Each end of a lift belt has to be tied to a truck plate that stands beside the belt. Datum: the belt's centre line at the clamp's mid-height, with the belt running vertically.
- The truck plate's face is 62 mm to the side. Two countersunk M10 screws come through it, 38 mm above and below the datum and 10 mm behind the face that the clamp bolts to. They reach 20 mm beyond the truck's face.
- A belt clamp, 90 mm high and 96 mm wide, bolts on flat with four M8 screws in a pattern 45 mm high and 78 mm wide. These screws come through the clamp and reach 17 mm beyond it.
- The belt can pull with 2 kN, up or down, when the drive stalls against an end stop.
- The belt must stay parallel to the truck's travel.
- The part is needed 80 times a year, in dry indoor air.

The pull acts 62 mm from the truck's face, so it tries to pry the part off: 2000 x 0.062 = 124 N m. With the screws 76 mm apart and the seat 100 mm high, the loaded screw is 88 mm from the far edge and sees about 1.4 kN. An M10 carries that easily.

The part is a flat block of 6061-T6, 100 x 112 x 20 mm. It reaches 62 mm to the truck and 50 mm the other way, just past the clamp. The 20 mm thickness comes from the screws in its edge: M10, with 5 mm of metal on each side, threaded 22 mm deep. Bending stress is only a few MPa.

All faces are milled, because the edge on the truck sets the belt's direction. The four M8 threads go right through.

CAD program (CadQuery, mm):

```python
"""Belt anchor, lying flat: the belt runs along X, the truck is toward +Y, and the clamp bolts on under z = 0. The origin is the datum, on the clamp's seat."""

import math
import cadquery as cq

PITCH = {8: 1.25, 10: 1.5}
DRILL_POINT = 118

SLOT_Y = 22.5
ROLLER_OUT = 38
TRUCK_T = 15
LIFT_BELT_Y = 640
THICK = 20
COLUMN_Y = 755
LIFT_TRUCK_Y = COLUMN_Y - ROLLER_OUT - TRUCK_T
ANCHOR_SCREWS = 38
TRUCK_FACE_Y = LIFT_TRUCK_Y - LIFT_BELT_Y


def blind(m, depth):
    """A blind threaded hole to cut, with its mouth at the origin and running toward -Y. Threads are plain, at their major diameter."""
    r = (m - PITCH[m]) / 2
    pilot_depth = depth + 3 * PITCH[m]
    tip = r / math.tan(math.radians(DRILL_POINT / 2))
    return (
        cq.Workplane("XY")
        .polyline([
            (0, 0),
            (m / 2, 0),
            (m / 2, -depth),
            (r, -depth),
            (r, -pilot_depth),
            (0, -pilot_depth - tip),
        ])
        .close()
        .revolve(360, (0, 0, 0), (0, 1, 0))
    )


anchor = (
    cq.Workplane("XY", origin=(0, -50, 0))
    .box(100, 50 + TRUCK_FACE_Y, THICK, centered=(True, False, False))
    .faces(">Z")
    .workplane(origin=(0, 0, THICK))
    .rarray(2 * SLOT_Y, 2 * 39, 2, 2)
    .hole(8)
)

anchor_thread = blind(10, 22)
for x in (ANCHOR_SCREWS, -ANCHOR_SCREWS):
    anchor = anchor.cut(anchor_thread.translate((x, TRUCK_FACE_Y, THICK / 2)))

result = anchor
```
